Design the cleaning cloth for a square window robot. It wipes the glass, and it is also the wall of the vacuum room that holds the robot on, so it has to run round without a gap.

From the robot's centre:
- The carrier behind it is 241 mm square and stands 6 mm off the glass. 2 mm hook strips on it take the cloth's back.
- A sealing land presses on the back: 206 x 208 mm outside, 7 mm wide, with R30 corners.
- Two drive tracks work inside the cloth, in openings that reach x ±62 and y ±85.
- An edge feeler in a 16.8 mm sleeve touches the glass at each corner, at x, y = ±108.5.
- Bumpers meet a window frame at ±125 mm; wipe as close to it as you can.

By estimate it is pressed on with 23 N, damp. Users pull it off and machine wash it. Quantity: 30,000 a year.

The cloth must wipe near the frame, clear tracks and feelers, and still cover the land everywhere. I cut it on a steel-rule die from microfibre felt with a loop back, which grips the hook strips directly.

It is 4 mm thick, which fills the 6 mm under the carrier less the 2 mm strips. The outline is 238 mm square, so the sides wipe to within 6 mm of a frame.

The opening of 145 x 175 mm clears the track openings by 10.5 mm at their ends and 2.5 mm at their sides. Cloth remains on both sides of the land all the way round.

Each corner has a concave notch of R20 about x, y = ±113. It clears the feeler's sleeve by 5 mm on the inner side and leaves about 6 mm of cloth outside the land's rounded corner. The price is that the corners of a framed pane stay unwiped. All cut corners are rounded by 2 mm, so that they fray less. That doesn't protect the long edges: left raw, the felt and its loop back would fray and part in the washing machine. So after cutting, every edge is oversewn with polyester thread, round the opening and the notches too. I chose a flat zigzag at most 4 mm wide: it stays off the land even where only 6 mm of cloth is left at the corners, and it can be turned on the needle at the 2 mm roundings.

The model, in FreeCAD:

```python
"""Pad."""

import math

import FreeCAD as App
import Part
from FreeCAD import Vector

CORNERS = ((1, 1), (-1, 1), (-1, -1), (1, -1))


def fourfold(x, y):
    return [(sx * x, sy * y) for sx, sy in CORNERS]


PAD_HALF, PAD_T, PAD_OPENING = 119.0, 4.0, (145.0, 175.0)
PAD_NOTCH_AT, PAD_NOTCH_R = 113.0, 20.0

cloth = Part.makeBox(2 * PAD_HALF, 2 * PAD_HALF, PAD_T, Vector(-PAD_HALF, -PAD_HALF, 0))

cutters = []
for x, y in fourfold(PAD_NOTCH_AT, PAD_NOTCH_AT):
    notch = Part.makeCylinder(PAD_NOTCH_R, PAD_T)
    # the cylinder's seam points outwards, clear of the cloth
    outwards = App.Rotation(Vector(0, 0, 1), math.degrees(math.atan2(y, x)))
    notch.Placement = App.Placement(Vector(x, y, 0), outwards)
    cutters.append(notch)

opening_x, opening_y = PAD_OPENING
cutters.append(Part.makeBox(opening_x, opening_y, PAD_T, Vector(-opening_x / 2, -opening_y / 2, 0)))

pad = cloth.cut(cutters).removeSplitter()
upright = [e for e in pad.Edges if e.BoundBox.ZLength > PAD_T / 2]
pad = pad.makeFillet(2, upright)  # after cutting, every edge is oversewn, at most 4 wide

result = pad
Part.show(result)
```
